Axle for the two rollers of a lifting crank in a pallet robot.

- Datum: the crank's middle plane; all distances are to either side of it.
- Crank: two steel cheeks, from 21 to 28.9 mm, with 12.03 mm holes.
- Next on each side: a loose spacer, 15 mm long, 12.2 bore.
- Outermost on each side: a roller, 15 mm long, on a PTFE-lined bush of 12 mm bore. The rollers turn on the axle.
- Load: up to 3.3 kN on one roller, 51.6 mm from the middle, when the pallet bears on the rail's edge.
- The stack needs a little end float, and must come apart for repair.
- Room: 66 mm to either side, to the rail's walls. The axle goes in from one side before the crank is put into the rail.
- 2,400 a year.

The roller overhangs the cheek by 22.7 mm, so 3.3 kN bends the pin with 75 N m. At 12 mm diameter that is about 450 MPa, too much for plain structural steel. Hardened 42CrMo4 yields at about 900, and its hard, ground surface is also what the lined bushes need to run on.

The shank is ground to 11.96 mm, so it slides through the cheeks' 12.03 holes. A head 15.4 across and 3 thick holds one end. A 9 mm groove for a standard spring clip holds the other, beyond the roller, where there is no bending.

The stack is 117.9 mm long, and head and groove stand 118.7 apart, which leaves 0.8 of float. Over everything the pin is 125.5 mm long and fits between the walls. It is turned from bar, hardened, then ground.

CAD program (build123d, mm):

```python
"""Roller pin, along z from under its head; the crank's middle plane lies at z = 59.34."""

from build123d import *

CHEEK = 7.94
CHEEK_X = 21
PIN_D = 12
ROLLER_L, ROLLER_SPACER = 15, 15
TRACK_X = CHEEK_X + CHEEK + ROLLER_SPACER + ROLLER_L / 2 + 0.2  # from the crank's middle to the middle of each roller


def outline(points, plane=Plane.XY, inset=0):
    """A polygon; a third number rounds that corner."""
    with BuildSketch() as sketch:
        with BuildLine():
            Polyline(*(p[:2] for p in points), close=True)
        make_face()
        for p in points:
            if len(p) > 2:
                fillet(sketch.vertices().sort_by_distance((*p[:2], 0))[0], p[2])
        if inset:
            offset(amount=-inset, kind=Kind.INTERSECTION)
    face = sketch.face()
    return plane * (face if face.normal_at().Z > 0 else -face)


def turned(profile, mode=Mode.ADD):
    """A body of revolution about z through (radius, z) points."""
    revolve(outline(profile, Plane.XZ), Axis.Z, mode=mode)


ROLLER_GRIP = 2 * TRACK_X + ROLLER_L + 0.4
d = PIN_D
grip = ROLLER_GRIP
groove = 9

r, width = d / 2 - 0.02, {9: 1.3, 12: 1.6}[groove]
end = grip + width + 2.5
with BuildPart() as part:
    turned([(0, -3), (d / 2 + 1.7, -3), (d / 2 + 1.7, 0), (r, 0), (r, grip), (groove / 2, grip), (groove / 2, grip + width), (r, grip + width), (r, end - 0.8), (r - 0.8, end), (0, end)])

result = part.part
```
